To keep rugs and cords out of the roller of a robot vacuum cleaner, two of these bridge the suction mouth from front to rear, 27 mm to each side of its middle. Heights and lengths run from the roller's axis, which is 19 mm above the floor. The mouth reaches from 22 mm ahead to 17.3 mm behind. Its plastic frame is 2.5 mm thick with its top 6.5 mm below the axis, and can be grooved 1.2 mm deep from 27 mm ahead to 24 mm behind. The mouth's rear edge is bevelled, from 17.6 mm behind at 8.4 mm below the axis to 19.3 mm behind at the frame's top. The roller has bare gaps here, 3.4 mm wide, down to a radius of 11.7 mm. Behind, a rubber scraper slopes from 17.1 mm at 9 mm below the axis to 12.6 mm near the floor. A rug sucked against the mouth at 3,300 Pa loads each with about 7 N. Floors may be damp. 200,000 a year.

A moulded bar would have to be about 2 mm thick, which leaves only 0.7 mm on each side in the roller's 3.4 mm gaps. A 1 mm wire of 304 stainless has 1.2 mm free on each side, and it does not rust.

Four bends in one plane, all of 3 mm radius, drop it from the frame to 12.7 mm below the axis. That leaves 0.5 mm to the bottom of the roller's gaps and 5.8 mm to the floor. The low run ends 11.9 mm behind the axis and rises ahead of the scraper.

With its ends held, 7 N over a 39 mm span bends it with 7 × 39/12 = 23 N mm, about 230 MPa, so the wire must be used as cold-drawn. The straight ends, 6.3 and 5.7 mm long between corner and tip, lie in the frame's grooves. The front corner is 1.6 mm inside the mouth's front edge, so its bend starts 0.3 mm clear of the frame. With the corner only 0.2 mm inside, the bend would start 1.1 mm before the edge, the wire's underside would be 0.25 mm below the groove's floor there, and the end would not seat. One plane and one radius keep it a single pass on a wire former.

CAD program (CadQuery, mm):

```python
"""Guard wire. The front is toward -y, and z is the height above the floor; the roller's axis is at y = 39.5, z = 19."""

import cadquery as cq

WALL = 2.5
UNDER = 10
FLOOR = UNDER + WALL
GUARD = (-87, 11.3, 92.5, 73.3)
MOUTH = (-81, 17.5, 79, 56.8)
WIRE_D, WIRE_Z, WIRE_BEND = 1, (FLOOR - 0.7, 6.3), 3
# The front bend starts inside the mouth, so that the end lies flat in its groove
WIRE_PATH = [(GUARD[1] + 1.5, WIRE_Z[0]), (MOUTH[1] + 1.6, WIRE_Z[0]), (MOUTH[1] + 6.8, WIRE_Z[1]), (MOUTH[3] - 5.4, WIRE_Z[1]), (MOUTH[3] - 0.2, WIRE_Z[0]), (MOUTH[3] + 5.5, WIRE_Z[0])]

path = cq.Wire.makePolygon([cq.Vector(0, y, z) for y, z in WIRE_PATH]).fillet(WIRE_BEND)

result = cq.Workplane("XZ", origin=(0, *WIRE_PATH[0])).circle(WIRE_D / 2).sweep(path)
```
